- Seals a plastic charging block to the steel plate behind it, on the back of an outdoor robot.
- Datum: the block's middle. Its back has a recess of 136 × 68 mm, 2 mm deep, with 6 mm corners; the rim round it lands on the plate.
- The plate has a window of 50 × 58 mm at the datum.
- Three live brass hexagon posts, 8 mm across flats, pass through at heights of -22, 0 and +22 mm.
- On the block's front, copper contact strips bedded in sealant cover the holes of the posts and of the block's six screws below.
- Screw heads that must stay dry: six in the block at 45 mm to each side, level with the posts, and four flush in the plate at ±58, ±26 mm.
- Spray and road dirt, IP54. 150 a year.

Water must not reach the window or the screw heads, so a full sheet does more than a frame would. It seals round the window and covers all ten heads at once. At the plate's outer screws it still reaches 3 mm past the heads.

The material is soft closed-cell foam, 3 mm thick; an open-cell one would soak up water and lead it to the live posts. The block's rim lands on the plate and fixes the gap at 2 mm, so the foam between them is always squeezed by a third, however hard the screws are pulled. Over the window nothing backs it, and it stays loose.

The outline is 135 × 67 mm, half a millimetre inside the recess all round, so it drops in without buckling. The three holes are 9 mm. A hexagon of 8 mm measures 9.2 over its corners, so its corners press into the foam, but its flats stand 0.5 mm clear. The foam doesn't seal round the posts: the sealant under the contact strips must keep water out there. A laser cuts it flat, with no die to pay for at 150 a year.

The model, in CadQuery:

```python
"""Block gasket."""

import cadquery as cq

FOAM = 3
STRIP_PITCH = 22
BLOCK_BED = (136, 68)


def flat_plate(size, thickness, corner, *holes):
    """A rectangular plate on z = 0; holes are (diameter, points)."""
    plate = (
        cq.Workplane("XY")
        .rect(*size)
        .extrude(thickness)
        .edges("|Z")
        .fillet(corner)
    )
    for d, points in holes:
        plate = plate.cut(cq.Workplane("XY").pushPoints(points).circle(d / 2).extrude(thickness))
    return plate


STRIP_ROWS = [(0, k * STRIP_PITCH) for k in (-1, 0, 1)]
CORNER = 6
TERMINAL_WAY = 10


def make_block_gasket():
    """Seals the block to the plate behind it, and covers the screw heads in both. Drawn flat and not yet squeezed: z = 0 is the plate's face, and y is up on the robot."""
    return flat_plate((BLOCK_BED[0] - 1, BLOCK_BED[1] - 1), FOAM, CORNER, (TERMINAL_WAY - 1, STRIP_ROWS))


result = make_block_gasket()
```
